We need 300 small bearings a year for the undriven side of a robot joint.

A fixed aluminium plate, 2 mm thick, has a reamed 7.5 mm hole on the joint axis. Behind it, after a gap of 1 mm, lies the moving arm, also aluminium, with an M3 thread on the same axis. The bearing joins the two: it is fixed to the arm, and turns in the plate's hole, 90° each way.

It goes in from outside, through the plate, once the arm is in place. Neither it nor its fastening may stand out beyond the plate's outer face. The drive on the other side already sets the arm's position along the axis, so this side must not. The plate and arm are folded parts and won't line up perfectly. The worst load is 12 N across the axis, in a dry classroom, with no oiling.

A plain cylinder without a flange can go in from outside and stay free to float endwise. It is 2.5 mm long, 0.5 mm less than the plate plus the gap. The plate and the arm can each be folded 0.2 mm out along the axis, and a 3 mm bush would then stand out by up to 0.4 mm, which isn't allowed. At 2.5 mm it still ends 0.1 mm below the plate's outer face.

I turn it from C360 brass, which cuts cleanly, and give it a thin nickel plating. It runs dry in the aluminium, at only 12 / (7.3 x 1.5) = 1.1 MPa, or 12 / (7.3 x 1.1) = 1.5 MPa where the folds widen the gap to 1.4 mm. The diameter is 7.3 mm, and the 0.2 mm of play in the hole also takes up the folds' scatter.

A countersunk M3 screw with a 5.5 mm head holds it. The bore is 3.2 mm, but the screw's cone does the centring, in a 90° countersink turned in the same chucking as the outside. At 6.7 mm across, the countersink lets the head sink 0.2 mm below the face. That leaves a rim of only 0.3 mm, at the outer end. A 0.3 mm chamfer at the inner end leads the bush into its hole.

CAD program (build123d, mm):

```python
"""Pivot bush. Goes in from outside, through the fixed plate in which it turns, and is screwed to the moving arm.

Z = 0 is the end that lies on the arm, and +Z points outward along the joint axis.
"""

from build123d import *

SHEET = 2
CENTRE_HOLE = 7.5
ARM_GAP = 1  # between the fixed plate and the moving arm
BUSH_D = CENTRE_HOLE - 0.2  # the running play also takes up the folds' scatter
BUSH_LONG = SHEET + ARM_GAP - 0.5  # stays below the plate's outer face when plate and arm are each folded 0.2 out
BUSH_BORE, BUSH_SINK = 3.2, 6.7  # the screw's cone centres the bush on the arm's thread, and its head lies just below the face
BUSH_CHAMFER = 0.3

with BuildPart() as bush:
    Cylinder(BUSH_D / 2, BUSH_LONG, align=(Align.CENTER, Align.CENTER, Align.MIN))
    chamfer(bush.edges().group_by(Axis.Z)[0], BUSH_CHAMFER)
    with Locations((0, 0, BUSH_LONG)):
        CounterSinkHole(BUSH_BORE / 2, BUSH_SINK / 2, counter_sink_angle=90)

result = bush.part
```
